The rear end of a servo motor, holding its rear bearing and encoder. Stations run back from the mounting face; the connector faces 90°.

- Housing: face at 114.5, bore 74; outline 84 square, corners hollowed (flats 54, radius 7); O-ring 71x1.5. Winding's plug reaches back to 116.
- Radius 43.2: four M4 screws from 31.5°, tips at 124.5; 3 mm dowel at 238.5°.
- Sliding bearing 12x32x10 at 120, with creep O-ring 31.5x1.5 and a spring ending at 132; 72 N radial, 89 N axial.
- Radius 30.5, station 136: encoder's M3 screws at 0° and 180°, M4 earth screw at 270°. Encoder 50 across.
- Lead bush: 10 mm hole, radius 27, 150°. Socket peg: 3.3 mm hole, radius 29, 115°, through 3 mm.
- Connector: seat 48 above axis at 151, body 24.1, M2.5 on a 24.6 square.
- Cover at 182: M3 at radius 36.3, from 45°.
- IP65; 3,000 a year.

Two rooms back to back, with a bearing between them, suit a die with a core from each end and a slide for the connector's opening. I cast it in A380 and machine only the joints, seats and holes.

A 3 mm web at station 120 divides the rooms and carries the lead and peg holes. The bearing's boss, 38 mm across at its tip, rises from it. The seat has 0.02 mm of play so the bearing can slide, and a groove for the O-ring that stops it creeping round.

Behind the web the encoder's chamber is a cross, 76 mm over its arms. Its inner corners leave metal for the cover screws, and its larger radii leave metal round the M4 threads. Those threads are 11.5 mm deep and take 10 mm of screw. Three ledges, 8 mm wide, rise to station 136 for the encoder and earth screws.

The outside has 0.6° of draft and the chamber 1.5°, which leaves a 3.3 mm wall at the rear.

The model, in CadQuery:

```python
"""Rear cap."""

from math import cos, hypot, radians, sin, tan
import cadquery as cq

FIT = 0.02  # play of what slides into a bore
LEAD = 0.5  # lead-in chamfer
EDGE = 0.3  # broken edge
PITCH = {2.5: 0.45, 3: 0.5, 4: 0.7, 6: 1}
STOCK = 0.4  # on the machined faces of die castings
BODY, FLAT, HOLLOW_R = 84, 54, 7
HOUSING_BACK, CAP_BACK = 114.5, 182
PAD = 35
PAD_TOP = 48
SIGNAL_Z = 151
PORT_D = 25  # opening under a receptacle
TIE_R = 43.2
TIE_ANGLE = 31.5
TIE = 4
TIE_THREAD = 11.5
DOWEL_D = 3
DOWEL_DEPTH = 6
DOWEL_ANGLE = 238.5
REAR_BORE, SPIGOT_L, SPIGOT_WALL = 74, 5.5, 2.8
GLAND_W = 2
GLAND_DEPTH = 1.2
GLAND_AT = 1.5
COVER_SCREW_R = 36.3
REAR_BEARING = (12, 32, 10)
REAR_BEARING_Z = 120
REAR_BEARING_END = REAR_BEARING_Z + REAR_BEARING[2]
DRAFT, CORE_DRAFT = 1.5, 2.5
CAST_FILLET = 1
REAR_SEAT_D = REAR_BEARING[1] + FIT  # the outer ring slides as the shaft warms
WAVE_GAP = 2
WAVE_SEAT = REAR_BEARING_END + WAVE_GAP
BODY_DRAFT, CAP_CORNER_R, PAD_R = 0.6, 1.3, 1  # the casting's outside
WEB_Z, WEB_T, WEB_HOLE, REAR_BOSS_D, REAR_BOSS_END = REAR_BEARING_Z, 3, 22, 38, 135
WEB_BACK = WEB_Z + WEB_T
CHAMBER, CHAMBER_ARM, CHAMBER_R, CHAMBER_TIE_R = 76, 45, 3, 7  # the encoder's chamber follows the outside, so the wall is even
PORT_R = 9  # corners of the cast opening under the receptacle
LEDGE_Z, LEDGE_W, LEDGE_CORE_D, LEDGE_THREAD = 136, 8, 4.8, 8  # three ledges carry the tether and the earth lug
BUSH_D = 10
BUSH_R = 27
BUSH_ANGLE = 150
EARTH_ANGLE, EARTH_SCREW = 270, 4
PEG_ANGLE = 115
PEG_R = 29
PEG_D = 3.3
TETHER_EAR_R = 30.5
SHELL_HOLES = 24.6


def polar(r, angle):
    return r * cos(radians(angle)), r * sin(radians(angle))


def circle_of(r, count, start=0):
    return [polar(r, start + k * 360 / count) for k in range(count)]


TIES = circle_of(TIE_R, 4, TIE_ANGLE)
COVER_SCREWS = circle_of(COVER_SCREW_R, 4, 45)
DOWEL = polar(TIE_R, DOWEL_ANGLE)
BUSH = polar(BUSH_R, BUSH_ANGLE)
EARTH = polar(TETHER_EAR_R, EARTH_ANGLE)
PEG = polar(PEG_R, PEG_ANGLE)
SHELL_SCREWS = [(x * SHELL_HOLES / 2, y * SHELL_HOLES / 2) for x, y in ((1, 1), (-1, 1), (-1, -1), (1, -1))]
TETHER_EARS = circle_of(TETHER_EAR_R, 2)
LEDGE_ANGLES = (0, 180, EARTH_ANGLE)
SHELL_TAP = (2.5, 6)
COVER_TAP = (3, 8)
TIE_TAP = (TIE, TIE_THREAD)
EAR_SCREW = 3


def half_section(points):
    """The (radius, z) outline of a round piece."""
    return cq.Workplane("XZ").polyline(points).close()


def rounded_square(size, r):
    return cq.Sketch().rect(size, size).vertices().fillet(r).reset()


def cross(length, width, inner_r):
    """A cross with its four inner corners rounded."""
    return (
        cq.Sketch()
        .rect(length, width)
        .rect(width, length)
        .clean()
        .reset()
        .vertices("not (>X or <X or >Y or <Y)")
        .fillet(inner_r)
        .reset()
    )


def body_outline(corner):
    """The square with hollowed corners that rear cap, housing and cover share."""
    return cross(BODY, FLAT, HOLLOW_R).vertices(">X or <X or >Y or <Y").fillet(corner).reset()


def drill_depth(size, depth):
    """Full-diameter depth of the tap drill under a blind thread."""
    return depth + 3 * PITCH[size]


def drilled(d, depth):
    """A blind hole with a 140 degree point, going down from z = 0."""
    return half_section([(0, 0), (d / 2, 0), (d / 2, -depth), (0, -depth - d / 2 / tan(radians(70)))]).revolve()


def tapped(size, depth):
    """A blind thread over its drilled hole, going down from z = 0."""
    thread = cq.Workplane("XY").circle(size / 2).extrude(-depth)
    return drilled(size - PITCH[size], drill_depth(size, depth)).union(thread)


def spigot(bore, face, way):
    """Outline of a spigot with its O-ring groove, from the joint face to its tip."""
    r, root = (bore - FIT) / 2, bore / 2 - GLAND_DEPTH
    steps = [(r, 0), (r, GLAND_AT), (root, GLAND_AT), (root, GLAND_AT + GLAND_W), (r, GLAND_AT + GLAND_W), (r, SPIGOT_L - LEAD), (r - LEAD, SPIGOT_L)]
    return [(radius, face + way * along) for radius, along in steps]


REAR_SPIGOT = spigot(REAR_BORE, HOUSING_BACK, -1)
REAR_SPIGOT_END = HOUSING_BACK - SPIGOT_L
CREEP_RING_Z = REAR_BEARING_Z + REAR_BEARING[2] / 2  # an O-ring keeps the sliding bearing from creeping round
REAR_SEAT = [(REAR_SEAT_D / 2 + LEAD, REAR_BEARING_Z), (REAR_SEAT_D / 2, REAR_BEARING_Z + LEAD), (REAR_SEAT_D / 2, WAVE_SEAT), (WEB_HOLE / 2, WAVE_SEAT)]


def rear_cap_outside():
    """The body with its draft, and the pad that a slide forms."""
    body = (
        cq.Workplane("XY", origin=(0, 0, HOUSING_BACK))
        .placeSketch(body_outline(CAP_CORNER_R))
        .extrude(CAP_BACK - HOUSING_BACK, taper=BODY_DRAFT)
    )
    pad = (
        cq.Workplane("ZX", origin=(0, BODY / 2 - 1, SIGNAL_Z))
        .placeSketch(rounded_square(PAD + 2 * EDGE, PAD_R + EDGE))
        .extrude(PAD_TOP - BODY / 2 + 1, taper=CORE_DRAFT)
    )
    reach = PAD / 2 + 1
    pad_root = cq.selectors.BoxSelector(
        (-reach, BODY / 2 - 1, SIGNAL_Z - reach), (reach, BODY / 2, SIGNAL_Z + reach), boundingbox=True
    )
    return body.union(pad).edges(pad_root).fillet(CAST_FILLET)


def rear_cap_room():
    """What the front core leaves open: room for the leads and the power plug, and a hole up each ledge."""
    r, slope = REAR_BORE / 2 - SPIGOT_WALL, tan(radians(CORE_DRAFT))
    front, depth = REAR_SPIGOT_END - 1, LEDGE_Z - LEDGE_THREAD - WEB_Z
    dish = (
        half_section([(0, front), (r + slope, front), (r - slope * (WEB_Z - REAR_SPIGOT_END), WEB_Z), (0, WEB_Z)])
        .revolve()
        .faces(">Z")
        .edges()
        .fillet(0.8 * CAST_FILLET)
    )
    cores = (
        cq.Workplane("XY", origin=(0, 0, WEB_Z))
        .pushPoints([*TETHER_EARS, EARTH])
        .circle(LEDGE_CORE_D / 2)
        .extrude(depth, taper=CORE_DRAFT)
    )
    return dish.union(cores)


def chamber_outline():
    """At the rear face: a cross, with more metal in the corners that take the tie screws."""
    sketch = cross(CHAMBER, CHAMBER_ARM, CHAMBER_R)
    for x, y in TIES:
        sketch = sketch.vertices(cq.selectors.NearestToPointSelector((x, y, 0))).fillet(CHAMBER_TIE_R).reset()
        sketch = sketch.vertices(cq.selectors.NearestToPointSelector((x, -y, 0))).fillet(CHAMBER_R).reset()
    return sketch


def ledge():
    """A rib along +x from the wall, standing on the web."""
    return (
        cq.Workplane("XY", origin=(0, 0, LEDGE_Z))
        .center(BODY / 2, 0)
        .slot2D(BODY - 2 * TETHER_EAR_R + LEDGE_W, LEDGE_W)
        .extrude(WEB_BACK - LEDGE_Z, taper=-CORE_DRAFT)
    )


def encoder_chamber():
    """What the rear core leaves open round the bearing's boss and the ledges."""
    rib = ledge()
    boss = (
        cq.Workplane("XY", origin=(0, 0, REAR_BOSS_END))
        .circle(REAR_BOSS_D / 2)
        .extrude(WEB_BACK - REAR_BOSS_END, taper=-CORE_DRAFT)
    )
    chamber = (
        cq.Workplane("XY", origin=(0, 0, CAP_BACK))
        .placeSketch(chamber_outline())
        .extrude(WEB_BACK - CAP_BACK, taper=DRAFT)
        .cut(boss)
    )
    for angle in LEDGE_ANGLES:
        chamber = chamber.cut(rib.rotate((0, 0, 0), (0, 0, 1), angle))

    def on_web_or_at_walls(edge):
        top = edge.BoundingBox().zmax
        at_wall = min(hypot(v.X, v.Y) for v in edge.Vertices()) > CHAMBER / 2 - 2
        return top < WEB_BACK + 0.1 or (top < LEDGE_Z + 0.1 and at_wall)

    return chamber.edges().filter(on_web_or_at_walls).fillet(0.8 * CAST_FILLET)


def signal_port():
    """The slide's core, from above the pad into the chamber."""
    return (
        cq.Workplane("ZX", origin=(0, PAD_TOP + STOCK, SIGNAL_Z))
        .placeSketch(rounded_square(PORT_D, PORT_R))
        .extrude(-PAD_TOP / 3, taper=CORE_DRAFT)
    )


cap = rear_cap_outside().union(half_section([(0, HOUSING_BACK), *REAR_SPIGOT, (0, REAR_SPIGOT_END)]).revolve())
for room in (rear_cap_room(), encoder_chamber(), signal_port()):
    cap = cap.cut(room)
cap = cap.cut(half_section([(0, REAR_BEARING_Z), *REAR_SEAT, (WEB_HOLE / 2, REAR_BOSS_END), (0, REAR_BOSS_END)]).revolve())
cap = cap.cut(
    cq.Workplane("XY", origin=(0, 0, CREEP_RING_Z - GLAND_W / 2))
    .circle(REAR_BEARING[1] / 2 + GLAND_DEPTH)
    .extrude(GLAND_W)
)

shell_hole = tapped(*SHELL_TAP).rotate((0, 0, 0), (1, 0, 0), -90)
for x, y in SHELL_SCREWS:
    cap = cap.cut(shell_hole.translate((x, PAD_TOP, SIGNAL_Z + y)))

tie_hole = tapped(*TIE_TAP).rotate((0, 0, 0), (1, 0, 0), 180)
dowel_hole = drilled(DOWEL_D, DOWEL_DEPTH + 1).rotate((0, 0, 0), (1, 0, 0), 180)
for places, z, hole in ((TIES, HOUSING_BACK, tie_hole), ([DOWEL], HOUSING_BACK, dowel_hole), (COVER_SCREWS, CAP_BACK, tapped(*COVER_TAP))):
    for x, y in places:
        cap = cap.cut(hole.translate((x, y, z)))

for places, d, top in ((TETHER_EARS, EAR_SCREW, LEDGE_Z), ([EARTH], EARTH_SCREW, LEDGE_Z), ([PEG], PEG_D, WEB_BACK), ([BUSH], BUSH_D, WEB_BACK)):
    cap = cap.cut(cq.Workplane("XY", origin=(0, 0, WEB_Z)).pushPoints(places).circle(d / 2).extrude(top - WEB_Z))

result = cap
```
